The end of a robot's forearm holds its wrist from both sides. Datum: forearm axis, y from the neck's end face; the wrist axis, along x, crosses at y 224.5. Neck: Ø86 spigot 2.8 high, six M4 on Ø78, a Ø4 pin at z 39, wires through a Ø69 bore. The wrist is 97 wide, tilts ±120° and sweeps 80 behind its axis. Left: reducer Ø80, twelve M3 on Ø74, seated at x −57. Right: bearing stub with an Ø80 flange, six M3 on the same circle, seated at x 57; it must find its own centre. A motor, 40 square and 108 long, lies across at y 77.5 on a plate with inner face x −60.5, M4 at y 77.5 ± 33, z ±18; its belt runs to the reducer outside the left cheek. Covers close both sides at x ±73, each with four M3 in the fork at y 4.5 and 139.5, z ±39.5. The fork also takes an M4 earth screw and an M3 cable clip in its right side, an M4 air hose clip on top, and a 5 mm pin that sets the wrist's zero. The neck sees up to 150 N m. Dust, drips; 1,500 yearly.

The motor and wires need a closed room behind the gap, so this is a hollow A356 casting from a steel die with a sand core. Its seats are milled afterwards. It is 146 mm wide and 92 high.

The gap is 100 mm, 1.5 mm clear of the wrist on each side, and its back wall stands 88 mm behind the wrist axis, beyond the 80 mm sweep. The left seat fits the reducer. The right one is bored to 81 mm, so the stub's flange can settle on the bearing before it is tightened.

At the neck the spigot centres the fork. The pin sits in a radial slot, so it only sets the angle. 150 N m loads the worst M4 with 2 × 150/(6 × 0.039) = 1.3 kN. Those screws lie inside the room, so six 12 mm holes in the gap's wall let a driver through; plugs close them later. A cast post takes the cable ties.

The model, in CadQuery:

```python
"""Wrist fork. y runs along the forearm axis, with the neck's end face at 170.5 and the wrist axis at 395."""

import math
import cadquery as cq

FOREARM = 395
CENTRE = (0, 0)
J5_AT = (FOREARM, 0)
DRAFT = 1
STOCK = 2
LEAD_IN = 0.5
PILOT_PLAY = 0.02
PITCH = {3: 0.5, 4: 0.7}
TAP_DRILL = {3: 2.5, 4: 3.3}
CLEAR = {4: 4.5}
ZERO_WIDE, ZERO_LONG, ZERO_CORNER = 5, 6, 2.1  # a 5 mm pin drops into the two slots across a joint at its zero
ZERO_FLOOR = 42  # from the axis
EARTH_BOSS = 12
EARTH_DEEP = 8.5
PLUG_HEAD = 1
REGISTER = 2.5
GEAR_D, GEAR_HIGH, GEAR_PCD, GEAR_COUNT = 80, 16, 74, 12
J5_CENTRES = 147
NECK_BORE = 69
NECK_SPIGOT = 86
NECK_PCD = 78
NECK_PIN, PIN_SLOT_LONG, PIN_SLOT_CORNER = 4, 5, 1.6  # the spigot centres the fork; the dowel only clocks it, in a radial slot
FORK_BACK, FORK_WALL, FORK_HALF, FORK_R, GAP_HALF, GAP_FROM = 168, 10, 73, 46, 50, 307
DRIVER_HOLE_D = 12  # in the front wall, in line with the screws of the neck, under flush plugs of its colour
J5_MOTOR_Y, J5_MOTOR_X = FOREARM - J5_CENTRES, -60.5
J5_PLATE_SCREWS = [(J5_MOTOR_Y + y, z) for y in (-33, 33) for z in (-18, 18)]
WRIST_COVER_SCREWS = [(y, z) for y in (175, 310) for z in (-39.5, 39.5)]
TIE_POST_AT, CHEEK_FLOOR, CHEEK_CLIP_AT = (28, 196), 59, (336, 12)
FORK_EARTH_AT, FORK_EARTH_X = (308, 4), 61
AIR_CLIP_AT = (-61, 312)
WRIST_BEARING_D, FLOAT = 65, 0.5  # 6810-2RS, free along the axis, which the reducer fixes


def polar(r, angle, about=CENTRE):
    return (about[0] + r * math.cos(math.radians(angle)), about[1] + r * math.sin(math.radians(angle)))


def ring(pcd, count, start=0, about=CENTRE):
    return [polar(pcd / 2, start + 360 * k / count, about) for k in range(count)]


def prism(plane, area, r, start, end):
    """A rounded rectangle drawn from one level to another, along the normal of the plane."""
    u0, u1, v0, v1 = area
    block = (
        cq.Workplane(plane)
        .workplane(offset=start)
        .center((u0 + u1) / 2, (v0 + v1) / 2)
        .rect(u1 - u0, v1 - v0)
        .extrude(end - start)
    )
    return block.edges(cq.selectors.ParallelDirSelector(block.plane.zDir)).fillet(r)


def tapped(plane, level, points, d, depth, through=False):
    """Tapped holes that go down from a level, each with the drill that goes before the tap."""
    r, drill = d / 2, TAP_DRILL[d] / 2
    deep = depth + (4 if through else 2) * PITCH[d]
    if through:
        depth += 2 * PITCH[d]
    tip = deep + drill * math.tan(math.radians(20))
    hole = (
        cq.Workplane("XZ")
        .polyline([(0, 0.5), (r, 0.5), (r, -depth), (drill, -depth), (drill, -deep), (0, -tip)])
        .close()
        .revolve(360, (0, 0, 0), (0, 1, 0))
        .val()
    )
    return (
        cq.Workplane(plane)
        .workplane(offset=level)
        .pushPoints(points)
        .eachpoint(lambda loc: hole.moved(loc), True, True)
    )


def gap_section(grown):
    """The gap between the cheeks, open well past their ends."""
    return (
        cq.Sketch()
        .push([(0, (GAP_FROM + 500) / 2)])
        .rect(2 * (GAP_HALF + grown), 500 - GAP_FROM + 2 * grown)
        .reset()
        .vertices()
        .fillet(4 + grown)
        .reset()
    )


J5_LEDGE, NECK_END = FORK_HALF - GEAR_HIGH, FORK_BACK + REGISTER
NECK_SCREWS = ring(NECK_PCD, 6)
PIN_SLOT_WIDE = NECK_PIN + PILOT_PLAY
PIN_SLOT = (-PIN_SLOT_WIDE / 2, PIN_SLOT_WIDE / 2, (NECK_PCD - PIN_SLOT_LONG) / 2, (NECK_PCD + PIN_SLOT_LONG) / 2)
J5_TURN = 180 / GEAR_COUNT  # the belt and the tip screw of the cover pass between the screws of the J5 reducer

# The outside, with the gap widening both ways from its parting
gap = (
    cq.Workplane("XY")
    .placeSketch(
        gap_section(0),
        gap_section(50 * math.tan(math.radians(DRAFT))).moved(cq.Location(cq.Vector(0, 0, 50))),
    )
    .loft(ruled=True)
    .mirror("XY", union=True)
)
fork = (
    cq.Workplane("YZ")
    .workplane(offset=-FORK_HALF)
    .moveTo(FORK_BACK, -FORK_R)
    .lineTo(FOREARM, -FORK_R)
    .threePointArc((FOREARM + FORK_R, 0), (FOREARM, FORK_R))
    .lineTo(FORK_BACK, FORK_R)
    .close()
    .extrude(2 * FORK_HALF)
    .cut(gap)
)
# the rim of the gap, without the creases down its walls
fork = (
    fork.edges()
    .filter(
        lambda e: abs(e.Center().x) < GAP_HALF + 2
        and e.Center().y > GAP_FROM - 5
        and abs(e.Center().z) > FORK_R / 2 + 2
    )
    .fillet(3)
)

# The motor room, the cheek pockets and their openings
back, front = FORK_BACK + FORK_WALL + STOCK, GAP_FROM - 6
room = prism("YZ", (back, front, 6 - FORK_R, FORK_R - 6), 5, -54, 62).faces("<X or >X").edges().fillet(4)
tie_post = cq.Workplane("XY").workplane(offset=-FORK_R).center(*TIE_POST_AT).circle(4).extrude(2 * FORK_R)
room = room.cut(tie_post)  # the harness is tied to this post

cheek = (back + 4, FOREARM - 48, -33, 33)
room = (
    room.union(prism("YZ", cheek, 8, CHEEK_FLOOR, 100).faces("<X").edges().fillet(3))
    .union(prism("YZ", (GAP_FROM, FOREARM, -14, 32), 8, CHEEK_FLOOR + 1, 100).faces("<X").edges().fillet(3))
    .union(prism("YZ", cheek, 8, -100, J5_MOTOR_X - STOCK).faces(">X").edges().fillet(2))
    .union(prism("YZ", (J5_MOTOR_Y - 24, J5_MOTOR_Y + 27.5, -30.5, 30.5), 5, -90, 0))
)
earth_boss = cq.Solid.makeCone(
    EARTH_BOSS / 2 + (4 + STOCK) * math.tan(math.radians(2 * DRAFT)),
    EARTH_BOSS / 2,
    4 + STOCK,
    cq.Vector(FORK_EARTH_X - 4, *FORK_EARTH_AT),
    cq.Vector(1, 0, 0),
)
room = room.cut(cq.Workplane(obj=earth_boss))
fork = fork.cut(room)

# J5 seats and passages
passage_r = (WRIST_BEARING_D + 1) / 2
for s in (-1, 1):
    if s < 0:
        r = GEAR_D / 2
        mouth = [(-FORK_HALF, r + LEAD_IN), (-FORK_HALF + LEAD_IN, r)]
    else:
        r = GEAR_D / 2 + FLOAT
        mouth = [(FORK_HALF, r)]
    bore = (
        cq.Workplane("XY", origin=(0, FOREARM, 0))
        .polyline(
            [
                (s * FORK_HALF, 0),
                *mouth,
                (s * J5_LEDGE, r),
                (s * J5_LEDGE, passage_r),
                (s * (GAP_HALF - 1), passage_r),
                (s * (GAP_HALF - 1), 0),
            ]
        )
        .close()
        .revolve(360, (0, 0, 0), (1, 0, 0))
    )
    fork = fork.cut(bore)

# J5 flange and cover screws
flange_deep = J5_LEDGE - GAP_HALF
cover_holes = tapped("YZ", FORK_HALF, WRIST_COVER_SCREWS, 3, 7.5)
fork = (
    fork.cut(tapped("YZ", J5_LEDGE, ring(GEAR_PCD, GEAR_COUNT, J5_TURN, J5_AT), 3, flange_deep, True).mirror("YZ"))
    .cut(tapped("YZ", J5_LEDGE, ring(GEAR_PCD, GEAR_COUNT, 0, J5_AT)[::2], 3, flange_deep, True))
    .cut(cover_holes)
    .cut(cover_holes.mirror("YZ"))
)

# motor plate seat
fork = fork.cut(
    prism("YZ", (J5_MOTOR_Y - 50, J5_MOTOR_Y + 50, -30, 30), 7, -FORK_HALF, J5_MOTOR_X)
).cut(tapped("YZ", -J5_MOTOR_X, J5_PLATE_SCREWS, 4, 8, True).mirror("YZ"))

# harness clip, and earth seat, kept bare
earth_seat = (
    cq.Workplane("YZ")
    .workplane(offset=FORK_EARTH_X)
    .center(*FORK_EARTH_AT)
    .circle((EARTH_BOSS + 1) / 2)
    .extrude(STOCK)
)
fork = (
    fork.cut(tapped("YZ", CHEEK_FLOOR, [CHEEK_CLIP_AT], 3, 5.5))
    .cut(earth_seat)
    .cut(tapped("YZ", FORK_EARTH_X, [FORK_EARTH_AT], 4, EARTH_DEEP))
)

# sleeve register and harness way
wall_front = FORK_BACK + FORK_WALL
neck = (
    cq.Workplane("XY")
    .polyline(
        [
            (0, FORK_BACK),
            (NECK_SPIGOT / 2 + LEAD_IN, FORK_BACK),
            (NECK_SPIGOT / 2, FORK_BACK + LEAD_IN),
            (NECK_SPIGOT / 2, NECK_END),
            (NECK_BORE / 2, NECK_END),
            (NECK_BORE / 2, wall_front + 3),
            (0, wall_front + 3),
        ]
    )
    .close()
    .revolve(360, (0, 0, 0), (0, 1, 0))
)
fork = fork.cut(neck)

# seat of the screw heads, sleeve screws and dowel slot
sleeve_holes = (
    cq.Workplane("XZ", origin=(0, wall_front, 0))
    .pushPoints(NECK_SCREWS)
    .circle(CLEAR[4] / 2)
    .extrude(wall_front - NECK_END)
)
fork = (
    fork.cut(prism("XZ", (-46, 46, -38, 38), 25, -wall_front - 5, -wall_front))
    .cut(sleeve_holes)
    .cut(prism("XZ", PIN_SLOT, PIN_SLOT_CORNER, -NECK_END - 4.5, -NECK_END))
)

# plug seats and driver holes
plug_seats = (
    cq.Workplane("XZ", origin=(0, GAP_FROM + 1, 0))
    .pushPoints(NECK_SCREWS)
    .circle((DRIVER_HOLE_D + 2.5) / 2)
    .extrude(1 + PLUG_HEAD)
)
driver_holes = (
    cq.Workplane("XZ", origin=(0, GAP_FROM - PLUG_HEAD, 0))
    .pushPoints(NECK_SCREWS)
    .circle(DRIVER_HOLE_D / 2)
    .extrude(11 - PLUG_HEAD)
)
fork = fork.cut(plug_seats).cut(driver_holes)

# air line clip and J5 zero slot
zero_slot = (GAP_HALF - 3, GAP_HALF + ZERO_LONG, FOREARM - ZERO_WIDE / 2, FOREARM + ZERO_WIDE / 2)
fork = fork.cut(tapped("XY", FORK_R, [AIR_CLIP_AT], 4, 8)).cut(
    prism("XY", zero_slot, ZERO_CORNER, ZERO_FLOOR, FORK_R + 1)
)

result = fork
```
